- Where it sits: on a 30 mm wheel axle in a pallet shuttle, between the inner rings of two ball bearings, 30 × 62 × 16.
- What it does: passes on the clamping force of the axle's end screw, about 15 kN, without letting that force reach the balls.
- The outer rings rest against a housing shoulder 13.95 mm long, with a 56 mm bore.
- The inner rings are about 40 mm across at their faces; the seals begin just outside that.
- It turns with the axle at up to 240 rpm.
- Yearly need: 3,200.

If the inner rings were pulled closer together than the outer ones, the end screw would preload the balls. The spacer must therefore be slightly longer than the 13.95 mm shoulder. I make it 14.00 mm, and hold the length closely because the whole margin is 0.05 mm.

It is turned from S355 tube. The bore is 30.2 mm, so it slides over the axle and leaves the bearings to do the centring. The outside is 37 mm, which keeps it on the inner rings' faces and away from the seals.

That leaves a ring of about 360 mm². Under 15 kN it sees 42 MPa, so plain steel needs no hardening.

The edges are broken by 0.3 mm, so no burr can hold a ring off its face.

The model, in FreeCAD:

```python
"""Wheel spacer."""

import FreeCAD as App
import Part
from FreeCAD import Vector

AXLE_D = 30
BEARING_W = 16
HOUSING_L = 46

bore = AXLE_D + 0.2
outside = 37
length = HOUSING_L - 2 * BEARING_W
edge = 0.3

ring = Part.makeCylinder(outside / 2, length).cut(Part.makeCylinder(bore / 2, length))
rims = [e for e in ring.Edges if isinstance(e.Curve, Part.Circle)]
ring = ring.makeChamfer(edge, rims)

result = ring
Part.show(result)
```
